Last gear of a toy gearmotor, and its hollow output. Datum: the shaft's axis, Z to the rear. A 10-tooth acetal pinion (module 0.5, 20°, shift 0.3, teeth from z = -0.5 to 4.5) drives it from 12.25 mm away, and it turns 3.9 times slower. The case leaves a radius of 10.6 mm.

A child pushes a cross axle right through: 4.7 mm over arms 1.81 mm thick. It must be driven, gripped lightly, and come out again. Two bearing pieces press onto the ends and turn with them: from z = -4.6 forward a disc with pin holes, through which the motor can also drive a model, and from z = 9.0 rearward a cap. Their sockets are 3.8 mm deep and 6.94 mm round, with two flats 6.44 mm apart at 45° to the axle's arms. A ring magnet with a 7.34 mm bore is glued on from z = 4.5 to 7.0.

Torque is 0.1 N m lasting, 0.29 N m at stall. Humidity varies. 10,000 a year.

Making wheel and spindle in one piece saves a joint that would carry the full torque. The ratio gives 39 teeth, shifted by -0.3 to suit the pinion at 12.25 mm. They are 4.5 mm wide. At stall they carry 290/9.75 = 30 N. With sharp corners at the root, the tooth's foot would be only 0.83 mm thick and, with the load 0.81 mm above it, would bear 6 × 30 × 0.81/(4.5 × 0.83²) = 47 MPa before the notch adds to it, while moist PA6 yields near 45 MPa. So the corners are rounded to 0.19 mm, the most that fits under the involute. The weakest section is then 0.87 mm thick, 0.70 mm below the load, and bears a nominal 6 × 30 × 0.70/(4.5 × 0.87²) = 37 MPa, which PA6 takes for a moment. The rounding ends 0.19 mm above the floor and the pinion's tips pass 0.22 mm above it, so it fits.

The spindle is about 7.2 mm thick, so the magnet slips over it. Its ends are 3.4 mm long with two pairs of flats 6.5 mm apart, square to each other, a 0.06 mm press in the sockets. The flats lie between the arms of the cross, where the wall is thickest; at the corners of the arms' tips only 0.7 mm remains at the rear end. Two flats would be too few for a model driven through the disc: each is 2.6 mm wide, so at stall their edges would bear 6 × 290/(2.6² × 3.4) = 76 MPa, and moist PA6 yields near 45 MPa. The second pair halves the pressure to 38 MPa, but only in sockets that have one too: the designers of the disc and the cap are asked for a second pair 6.44 mm apart, square to the first. The ends also enter a socket with one pair, but there the 76 MPa stands.

The bore guides the axle with 0.04 mm of play. Small pads near the wheel are 0.07 mm tight, so they still grip when the nylon swells and the bore grows. From there it widens toward both mouths, which lets two cores meet at the pads. The injection gate is on the spindle's end, so the teeth carry no stub.

The model, in build123d:

```python
"""Output gear. The last wheel and the hollow spindle in one."""

import math
from functools import cache
from build123d import *

PITCH = 8
CROSS_SPAN, CROSS_ARM, CROSS_LAND = 4.8, 1.8, 5  # standard brick cross hole
CROSS_PLAY, GRIP_GAP = 0.05, 1.74  # its flanks only guide the axle; two pairs of pads grip it, also in nylon that has swollen
GRIP_AT, GRIP_W, GRIP_LAND, GRIP_L = 1.65, 0.6, 0.6, 2.2  # a pad: from the axis, width, length at its top and at its foot
DRAFT = 0.7
PRESSURE_ANGLE = 20
GEAR_WEB = 1.6
CASE_WALL = 1.3
CASE_W = 30.4
NOSE_FRONT, NOSE_REAR = 7.1, 11.5  # how far the case's faces round the shaft lie before and behind z = 0
OUTPUT_GEAR = (0.5, 39, -0.3, 0.06)
STAGE_STEP = 4.5
SPINDLE_D = 7.2
SPINDLE_FLATS = 6.5
SPINDLE_END_L = 3.4
JOURNAL_PLAY = 0.2
RETAINER_T = 1


def polar(r, angle):
    return r * math.cos(math.radians(angle)), r * math.sin(math.radians(angle))


def slope(height, angle=DRAFT):
    return height * math.tan(math.radians(angle))


FRONT_SHOULDER, REAR_SHOULDER = (nose - CASE_WALL - JOURNAL_PLAY - RETAINER_T for nose in (NOSE_FRONT, NOSE_REAR))  # of the spindle


def turned(points, axis=Axis.Z):
    """A solid of revolution from (radius, height) points; about X they are (x, radius)."""
    with BuildPart() as solid:
        with BuildSketch(Plane.XZ if axis == Axis.Z else Plane.XY):
            with BuildLine():
                Polyline(*points, close=True)
            make_face()
        revolve(axis=axis)
    return solid.part


def post(diameter, height, draft=DRAFT):
    """A round boss or core pin that narrows as it rises from z = 0."""
    return turned([(0, 0), (diameter / 2, 0), (diameter / 2 - slope(height, draft), height), (0, height)])


def cross(span, arm):
    with BuildSketch() as section:
        Rectangle(span, arm)
        Rectangle(arm, span)
    return section.sketch


@cache
def cross_hole(length=PITCH):
    """The standard cross hole along Z: it guides over its middle, grips by ramped pads at its waist and widens toward its mouths."""
    arm = CROSS_ARM + CROSS_PLAY
    pad = [(GRIP_GAP / 2, 0), (arm / 2, 0), (arm / 2, GRIP_L / 2), (GRIP_GAP / 2, GRIP_LAND / 2)]
    with BuildPart() as hole:
        extrude(cross(CROSS_SPAN, arm), amount=CROSS_LAND / 2)
        with BuildSketch(Plane.XZ.offset(GRIP_AT), Plane.XZ.offset(-GRIP_AT)):
            Polygon(*pad, align=None)
            mirror(about=Plane.YZ)
        extrude(amount=GRIP_W / 2, both=True, mode=Mode.SUBTRACT)
        flare = 2 * slope((length - CROSS_LAND) / 2)
        with BuildSketch(Plane.XY.offset(length / 2).reverse()):
            add(cross(CROSS_SPAN + flare, arm + flare))
        extrude(amount=(length - CROSS_LAND) / 2, taper=DRAFT)
        mirror(about=Plane.XY)
    return hole.part


def gear_outline(module, teeth, shift, backlash, addendum=0.95):
    """Involute teeth, the first on the X axis."""
    alpha = math.radians(PRESSURE_ANGLE)
    pitch_r = module * teeth / 2
    base_r, tip_r, root_r = pitch_r * math.cos(alpha), pitch_r + module * (addendum + shift), pitch_r - module * (1.25 - shift)
    at_base = (module * (math.pi / 2 + 2 * shift * math.tan(alpha)) - backlash) / (2 * pitch_r) + math.tan(alpha) - alpha

    def half(r):
        roll = math.acos(min(1, base_r / r))
        return math.degrees(at_base - math.tan(roll) + roll)

    start_r = max(base_r, root_r)
    root_round = (start_r ** 2 - root_r ** 2) / (2 * root_r)  # the largest radius that fits under the involute
    floor = half(root_r) + math.degrees(math.atan(root_round / start_r))  # where the rounding meets the floor
    flank = (start_r, 0.55 * start_r + 0.45 * tip_r, tip_r)
    with BuildLine() as tooth:
        for side in (-1, 1):
            ThreePointArc(*[polar(r, side * half(r)) for r in flank])
            if root_r < start_r:
                TangentArc(polar(start_r, side * half(start_r)), polar(root_r, side * floor), tangent=polar(-1, side * half(start_r)))
        Line(polar(tip_r, -half(tip_r)), polar(tip_r, half(tip_r)))
        Line(polar(root_r, floor), polar(root_r, 360 / teeth - floor))
    with BuildSketch() as outline:
        add(Face(Wire([Rot(0, 0, 360 * n / teeth) * edge for n in range(teeth) for edge in tooth.edges()])))
    return outline.sketch


def spindle_end(grow=0):
    """The four flats that drive the disc and the cap; they lie between the arms of the cross."""
    with BuildSketch() as section:
        Circle((SPINDLE_D - 0.2 + grow) / 2)
        Rectangle(SPINDLE_FLATS + grow, SPINDLE_FLATS + grow, rotation=45, mode=Mode.INTERSECT)
    return section.sketch


with BuildPart() as gear:
    extrude(gear_outline(*OUTPUT_GEAR), amount=STAGE_STEP)
    with BuildSketch(Plane.XY.reverse()):
        Circle(OUTPUT_GEAR[0] * (OUTPUT_GEAR[1] / 2 - 4.2))
    extrude(amount=-(STAGE_STEP - GEAR_WEB), mode=Mode.SUBTRACT)
    with Locations((0, 0, STAGE_STEP)):
        add(post(SPINDLE_D + 0.1, REAR_SHOULDER - STAGE_STEP))
    with Locations(Location((0, 0, STAGE_STEP), (180, 0, 0))):
        add(post(SPINDLE_D + 0.14, FRONT_SHOULDER + STAGE_STEP))
    extrude(spindle_end(), amount=REAR_SHOULDER + SPINDLE_END_L)
    extrude(spindle_end(), amount=-FRONT_SHOULDER - SPINDLE_END_L)
    add(cross_hole(CASE_W), mode=Mode.SUBTRACT)

result = gear.part
```
